Design the lid for the connector box at the back of a servo motor, where loops of slack wire, about 25 mm above the shaft axis and up to 30 mm either side of it, come within 0.3 mm of the box's open face. The face is 83.6 mm wide, from 41.8 mm below the shaft axis to 51.5 mm above, with the lower corners hollowed beyond 29.8 mm from the axis both ways, and has M4 threads at 36.5 mm either side of the axis, 45.5 mm above and 24.5 mm below it; a soft gasket 1.5 mm thick lies between and must end up 1.0 mm thick all round, with 6.6 mm holes at the screws. The box's wall under the gasket is 3.5 mm wide at the sides and below, 5 mm at the top and 10 mm in the top's middle, and wider round the screws; the gasket stops 0.2 mm inside the face's outline, and the lid must cover all of the gasket. The lid may reach 30 mm behind the face, sees water jets and 90 °C, and 2,000 are made a year.

A thin lid with a raised middle and exact stops comes out of a pressure die finished, so this is A380 with every hole cored and no machining.

The rim is 2 mm thick. Round each screw a foot stands 1 mm proud and lands on the box, which sets the gasket's thickness whatever the screw's torque.

A flat lid would leave the wires 1.3 mm. The middle therefore rises 6.8 mm with a 2 mm wall, which gives them about 8 mm and stiffens the lid between its four screws. The raised part steps in round the screws so that their heads sit on flat metal. Its sides lean 6° to leave the die, and the screw holes taper slightly from 4.5 mm. Only the screws locate the lid, so it can sit a little off the box's outline.

The part in build123d (millimetres):

```python
"""Rear cover. The origin is on the shaft axis, with y up and z pointing away from the box.
z = 0 is the rim's underside, 1 mm behind the box's face; the feet reach down to the face at z = -1."""

import math
from build123d import *

AXIS_HEIGHT = 41.8
FLUTE_R, EDGE_R, CAST_R = 10, 0.8, 1.5
M4_CLEAR = 4.5
BOX_TOP = 51.5
END_FLUTE = 29.8
COVER_SCREWS = [(side * 36.5, y) for y in (45.5, -24.5) for side in (-1, 1)]
COVER_GAP, COVER_T, DOME_H, DOME_R, DOME_DRAFT = 1, 2, 6.8, 5, 6
FOOT_D = 6.6
DOME = [(20, 43.5), (26, 34.5), (36.5, 30), (36.5, -17), (29.5, -19.5), (26, -29), (13, -36)]


def slope(degrees):
    return math.tan(math.radians(degrees))


def mirrored(half):
    """A closed outline from its half at +x."""
    return half + [(-x, y) for x, y in half[::-1]]


def cover_outline():
    """The back of the connector box."""
    with BuildSketch() as outline:
        with Locations((0, -AXIS_HEIGHT)):
            Rectangle(2 * AXIS_HEIGHT, AXIS_HEIGHT + BOX_TOP, align=(Align.CENTER, Align.MIN))
        with PolarLocations(0, 2, 180, 180), Locations((END_FLUTE, END_FLUTE)):
            RectangleRounded(4 * FLUTE_R, 4 * FLUTE_R, FLUTE_R, align=Align.MIN, mode=Mode.SUBTRACT)
        fillet([v for v in outline.vertices() if max(abs(v.X), -v.Y) > AXIS_HEIGHT - 0.01], CAST_R)
    return outline.sketch


def dome(inset):
    """The raised middle of the cover: outside, or inside with inset = the wall."""
    with BuildPart() as raised:
        for rise in (0, DOME_H):
            with BuildSketch(Plane.XY.offset(COVER_T - inset + rise)) as level:
                Polygon(*mirrored(DOME[::-1]), align=None)
                if inset or rise:
                    offset(amount=-inset - rise * slope(DOME_DRAFT), kind=Kind.INTERSECTION)
                fillet(level.vertices(), DOME_R)
        loft(ruled=True)
        fillet(raised.edges().group_by(Axis.Z)[-1], COVER_T + 1 - inset)
    return raised.part


with BuildPart() as cover:
    extrude(cover_outline(), COVER_T, taper=DOME_DRAFT / 2)
    add(dome(0))
    fillet(cover.faces().filter_by(Plane.XY).sort_by(Axis.Z)[1].inner_wires()[0].edges(), EDGE_R)
    add(dome(COVER_T), mode=Mode.SUBTRACT)
    with Locations(*COVER_SCREWS):
        Cone(FOOT_D / 2 - 0.05, FOOT_D / 2, COVER_GAP, align=(Align.CENTER, Align.CENTER, Align.MAX))
        Cone(M4_CLEAR / 2 + 0.05, M4_CLEAR / 2, COVER_GAP, align=(Align.CENTER, Align.CENTER, Align.MAX), mode=Mode.SUBTRACT)
        Cone(M4_CLEAR / 2, M4_CLEAR / 2 + 0.2, COVER_T, align=(Align.CENTER, Align.CENTER, Align.MIN), mode=Mode.SUBTRACT)

result = cover.part
```
